The thin plastic nose of a charging robot ends in a skirt near the floor, where feet and kerbs knock it. It needs a firm backing that also takes its screws.

Heights are from the floor, widths from the centre line.
- The skirt's inner face lies 3 mm behind the nose's front. In plan it is flat to 90 mm each side, then swept back 11°, with a blend of 197 mm radius. Its lower edge is at 70.
- Five M4 screws enter square to the skirt at height 86, at 0, ±120 and ±245.
- The steel floor pan's underside is at 210, and starts 7 mm behind the nose's front.
- Two upright 3 mm ribs, 20 to 23 mm each side of the centre, can support the part from behind, between heights 86 and 204.
- Load: a 400 N shove at screw height, in the middle. Further out the skirt may give.
- Fingers may reach under the skirt. Road spray. 200 a year.

A bar that follows the skirt backs all five screws, and a tongue in the middle hangs it from the pan. Both are one blank of 2 mm S235, laser cut, bent and rolled, then welded and coated with the frame.

The bar is 524 mm wide, which leaves 17 mm beyond the outer screws, and 24 mm high, from 74 to 98. Its lower edge so stays 4 mm above the skirt's and out of sight; it is deburred for fingers. The holes take pressed-in M4 nuts, since nobody can hold a loose nut there.

The tongue is 120 mm wide, with a foot that reaches 26 mm back from its front face, 22 mm of it under the pan. Alone it would fail: 400 N × 123 mm on a section modulus of 80 mm³ is over 600 MPa. It therefore stands against the two ribs, which take the shove, and mainly sets the bar's height. Towards its ends the bar is a free 2 mm strip, which gives with the skirt.

CAD program (CadQuery, mm):

```python
"""Skirt bracket."""

import math
import cadquery as cq

FRONT = -450
BOW_FLAT, BOW_R, SWEEP = 90, 200, 11  # the front in plan: half its flat middle, the blend, the angle of its wings
NOSE_T = 3
SHEET_T = 2
SKIRT_SCREW_X, SKIRT_SCREW_Z = (-245, -120, 0, 120, 245), 86
SKIRT_BAR = (524, 24)
SKIRT_TONGUE = (120, 25)
TUBE = 40
BASE_Z = 170
CLINCH = {4: (7.9, 2, 5.4), 5: (8.7, 2, 6.4), 6: (11, 4, 8.7)}


def sin(angle):
    return math.sin(math.radians(angle))


def cos(angle):
    return math.cos(math.radians(angle))


def tan(angle):
    return math.tan(math.radians(angle))


def wing(x, z):
    """A place on the bowed front, with z pointing out of it."""
    angle = math.copysign(SWEEP, x) if abs(x) > BOW_FLAT else 0
    y = FRONT + max(abs(x) - BOW_FLAT, 0) * tan(SWEEP)
    return cq.Plane((x, y, z), (cos(angle), sin(angle), 0), (sin(angle), -cos(angle), 0))


POST_Z = BASE_Z + TUBE
FLOOR = POST_Z + SHEET_T
SKIRT_SCREWS = [wing(x, SKIRT_SCREW_Z) for x in SKIRT_SCREW_X]


def bow_line(inset, half_width):
    """The front in plan, moved in by inset, from left to right."""
    flat, y = BOW_FLAT - inset * tan(SWEEP / 2), FRONT + inset
    tip = y + (half_width - flat) * tan(SWEEP)
    return [(-half_width, tip), (-flat, y), (flat, y), (half_width, tip)]


def make_skirt_bracket():
    """It follows the inside of the skirt, and hangs from the floor pan by a tongue."""
    t, y, top = SHEET_T, FRONT + NOSE_T, FLOOR - SHEET_T
    half_width, lean = SKIRT_BAR[0] / 2, SHEET_T / 2 * sin(SWEEP)  # the ends are square to the wings

    bar = (
        cq.Workplane("XY", origin=(0, 0, SKIRT_SCREW_Z))
        .polyline(bow_line(NOSE_T, half_width + lean) + bow_line(NOSE_T + t, half_width - lean)[::-1])
        .close()
        .extrude(SKIRT_BAR[1] / 2, both=True)
        .edges("|Z and >>Y[1]")
        .fillet(BOW_R - NOSE_T - t)
        .edges("|Z and <Y")
        .fillet(BOW_R - NOSE_T)
    )

    end = y + t / 2 + SKIRT_TONGUE[1]
    tongue = (
        cq.Workplane("YZ")
        .polyline([(y, SKIRT_SCREW_Z), (y, top), (end, top), (end, top - t), (y + t, top - t), (y + t, SKIRT_SCREW_Z)])
        .close()
        .extrude(SKIRT_TONGUE[0] / 2, both=True)
        .edges(cq.selectors.NearestToPointSelector((0, y + t, top - t)))
        .fillet(t)
        .edges("|X and <Y and >Z")
        .fillet(2 * t)
    )

    bracket = bar.union(tongue)
    for screw in SKIRT_SCREWS:
        bracket = bracket.cut(cq.Workplane(screw).circle(CLINCH[4][2] / 2).extrude(-3 * NOSE_T))
    return bracket


result = make_skirt_bracket()
```
